- One member of a toggle that locks a row of gripper fingers: it swings on a fixed pin, and its free end is the toggle's knee.
- Fixed pin: 16 mm diameter, midway between two side plates.
- Knee pin: 10 mm diameter, parallel to it, 43 mm away.
- At the knee it works inside the fork of an ISO 8140 clevis for M10. The slot is 10.3 mm wide and ends 20 mm behind the pin.
- Swings about 72° at each closing, 500 times an hour, without lubrication, in dust.
- Carries 1.3 kN along its length when the robot stops sideways.
- Its centre distance decides how far the toggle passes its straight line.
- 80 a year.

The clevis slot sets the thickness: 10 mm, which leaves 0.3 mm of play. The pins run dry, so both bores take pressed-in PTFE-lined bushes with 1 mm walls, and are 18 and 12 mm in diameter.

The hub has a radius of 13 mm and the knee 12 mm, which stays clear of the slot's floor at 20 mm. Tangents join the two circles, so the crank has no neck. The thinnest section is beside the hub's bore: 2 × 4 × 10 = 80 mm², or 16 MPa at 1.3 kN.

I mill it from 6061-T6 and ream both bores in one set-up, since the 43 mm between them matters to the lock. Each bore has a 0.5 mm lead-in on both faces, so a bush can be pressed from either side.

CAD program (FreeCAD, mm):

```python
"""Crank."""

import math

import FreeCAD as App
import Part
from FreeCAD import Vector

LEAD = 0.5  # lead-in chamfer of the bores
CRANK_L = 43
CRANK_T = 10
CRANK_HUB = 13
CRANK_BUSH = 18
EYE_BUSH = 12
CLEVIS_NOSE = 12

X = Vector(1, 0, 0)
Z = Vector(0, 0, 1)
SIDES = (-1, 1)


def seats(body, bores, thickness):
    """Bores ((x, y), diameter) through the body, which lies about z = 0, with a lead-in on both faces."""
    for (x, y), d in bores:
        body = body.cut(Part.makeCylinder(d / 2, thickness, Vector(x, y, -thickness / 2)))
        for s in SIDES:
            base = Vector(x, y, s * (thickness / 2 - LEAD))
            body = body.cut(Part.makeCone(d / 2, d / 2 + LEAD, LEAD, base, Z * s))
    return body


CRANK_BORES = (((0, 0), CRANK_BUSH), ((CRANK_L, 0), EYE_BUSH))


def crank_outline():
    sine = (CRANK_HUB - CLEVIS_NOSE) / CRANK_L
    flanks = [Vector(sine, s * math.sqrt(1 - sine**2), 0) for s in SIDES]  # where the tangents touch both circles
    hub = [way * CRANK_HUB for way in (flanks[1], X * -1, flanks[0])]
    eye = [X * CRANK_L + way * CLEVIS_NOSE for way in (flanks[0], X, flanks[1])]
    edges = [
        Part.Arc(*hub).toShape(),
        Part.LineSegment(hub[2], eye[0]).toShape(),
        Part.Arc(*eye).toShape(),
        Part.LineSegment(eye[2], hub[0]).toShape(),
    ]
    return Part.Face(Part.Wire(edges))


crank = crank_outline().translated(Z * (-CRANK_T / 2)).extrude(Z * CRANK_T)
crank = seats(crank, CRANK_BORES, CRANK_T)

result = crank
Part.show(result)
```
